- Presses one or two meter wires, 1.5 to 4 mm² (up to 2.3 mm solid), onto a flat brass terminal, one on each side of a screw.
- Datum: the screw's axis and the brass face.
- Screw: M4, 8 mm head, with a neck of 3.2 mm diameter and 0.5 mm length under the head. It must lift the plate when backed off, and stay attached to it. 1.2 N m.
- Channel: 10.2 mm wide at its mouth and 9.9 mm at its end, 5.7 mm from the axis. Its walls must keep the plate from turning.
- Wires enter from that end, parallel to the channel, and must not slip out sideways or cross.
- Stops in the case limit the lift to 3.2 mm.
- Dry indoor air; 240,000 a year.

The plate needs strength, not conductivity, since the brass below carries the current. Plated DC01 steel, 0.6 mm thick, is cheap and folds without cracking.

It is 9.6 mm wide, so the channel's walls stop it turning, and 10 mm long. Both sides are bent down at 45 degrees and make an arch 0.65 mm high. Between the 4 mm thread and each side's foot there is 2.4 mm, just enough for the 2.3 mm wire. The sloping sides push the wire inward as the screw tightens.

At each end a tooth 1.2 mm wide is lanced down in the middle. It parts the two wires before they reach the screw. As a lance it costs no extra material and no undercut.

The hole is pierced at 4.2 mm to pass the thread. Its rim is then squeezed in to 3.4 mm round the neck. The thread can't pass back through, so the screw lifts the plate and can't lose it.

The part in OpenSCAD (millimetres):

```openscad
// Pressure plate.

$fn = 96;

CLAMP_W = 9.6;  // of sheet, wide enough for a wire of 4 mm2 inside each bent side
CLAMP_L = 10;
CLAMP_H = 1.25;
CLAMP_T = 0.6;
CLAMP_R = 0.3;  // bent sides and lanced teeth form the two arches
CLAMP_BEND = 45;
TOOTH_W = 1.2;
TOOTH_Y = 4;
TOOTH_L = 0.9;
CLAMP_HOLE = 4.2;
SWAGED_HOLE = 3.4;
SWAGE_D = 5.4;
SWAGE_T = 0.4;
ARCH_H = CLAMP_H - CLAMP_T;
CLAMP_FOOT = CLAMP_W / 2 - CLAMP_T * sin(CLAMP_BEND);
ARCH_X = CLAMP_FOOT - ARCH_H / tan(CLAMP_BEND);
eps = 0.01;

swaged = true;

function lean(length, angle) = length * tan(angle);

// An outline from its right half.
function both_sides(half) =
    concat(half, [for (i = [len(half) - 1 : -1 : 0]) [-half[i].x, half[i].y]]);

// Points round the centre of the right bend, from one angle to another.
function bend(radius, from, to, steps = 12) =
    [for (i = [0 : steps])
        let (a = from + (to - from) * i / steps)
        [ARCH_X - lean(CLAMP_R, CLAMP_BEND / 2) + radius * cos(a),
         ARCH_H - CLAMP_R + radius * sin(a)]];

module section() {  // its sides slope down to keep the wires in
    polygon(both_sides(concat(
        bend(CLAMP_R, 90, 90 - CLAMP_BEND),
        [[CLAMP_FOOT, 0], [CLAMP_W / 2, CLAMP_T * cos(CLAMP_BEND)]],
        bend(CLAMP_R + CLAMP_T, 90 - CLAMP_BEND, 90)
    )));
}

module clamp() {
    difference() {
        rotate([90, 0, 0])
            linear_extrude(CLAMP_L, center = true)
                section();

        for (side = [-1, 1])  // a lanced tooth parts the two wires
            translate([0, side * (TOOTH_Y - TOOTH_L / 2), CLAMP_H / 2])
                cube([TOOTH_W, TOOTH_L, CLAMP_H + 2 * eps], center = true);

        translate([0, 0, -eps])
            cylinder(d = swaged ? SWAGED_HOLE : CLAMP_HOLE, h = CLAMP_H + 2 * eps);

        if (swaged)  // the hole's rim is squeezed in round the screw's neck, so that the screw lifts the plate
            translate([0, 0, -eps])
                cylinder(d = SWAGE_D, h = CLAMP_H - SWAGE_T + eps);
    }

    for (side = [-1, 1])
        translate([0, side * TOOTH_Y, CLAMP_H - CLAMP_T / 2 - TOOTH_L / 2])
            cube([TOOTH_W, CLAMP_T, TOOTH_L], center = true);
}

clamp();
```
